A round blade rolls freely on the cable it slits. Two of these parts, one on each side, hold it on its arbor. Datum: the arbor's axis and the blade's mid-plane.

- Arbor: a plain land 21.96 mm in diameter, with M20 x 1 threads that begin about 3 mm from the mid-plane on both sides. One part tightens against the land's shoulder and sets the blade's place; the other clamps the blade.
- Blade: 3 mm thick, 22 mm bore, 50 mm rim, sides flat out to 35 mm in diameter. It must run square, for a slit within 0.3 mm of the wire's centre.
- The 800 N on the edge goes into the land, not into these parts.
- Room: at the lowest setting a toothed groove lies below, its root 25.7 mm from the axis, its flanks rising at 45° on both sides. Stay within 18 mm of the axis, so that the blade can sink 7 mm into a jacket.
- Users change blades with a spanner.
- Dry, dusty workshops.
- 8,000 a year.

At the lowest setting the nuts dip into the roller's groove, so they have to be thin. At 4.5 mm thick and 30 mm across flats, with the corners turned off, they clear the flanks by 2.6 mm. A nut 10 mm thick would strike them.

The thickness puts three turns on the arbor's M20 x 1 thread, which begins about 1.5 mm beyond the blade's face. That is enough to clamp a blade whose cutting force goes into the land. The corners reach 17.3 mm from the axis, which leaves 7.7 mm of blade to enter the jacket.

On the blade the face bears as a ring from 22 to 30 mm in diameter. On the land's shoulder it bears from 20 to 22 mm. A tilted face would make the edge wobble, so the face that meets the blade is cut in one chucking with the thread.

The nuts are turned from hexagon bar in free-cutting steel, so the spanner flats need no milling, and are zinc plated. One form serves both sides.

The model, in OpenSCAD:

```openscad
// Blade nut, about the arbor's axis. Its face on z = 0 meets the blade, 1.5 mm from the blade's mid-plane.

$fn = 96;

arbor_d = 20;
blade_nut_af = 30;
blade_nut_t = 4.5;

eps = 0.01;

// A hexagon on z = 0, its corners turned off at 30 degrees.
module hexagon(af, height) {
    corner = af / sqrt(3);
    rim = af / 2 + height / 2 / tan(30);  // where the two cones meet, outside the corners
    intersection() {
        translate([0, 0, -eps])
            cylinder(r = corner, h = height + 2 * eps, $fn = 6);
        rotate_extrude()
            polygon([
                [0, 0],
                [af / 2, 0],
                [rim, height / 2],
                [af / 2, height],
                [0, height]
            ]);
    }
}

difference() {
    hexagon(blade_nut_af, blade_nut_t);
    translate([0, 0, -1])
        cylinder(d = arbor_d, h = blade_nut_t + 2);
}
```
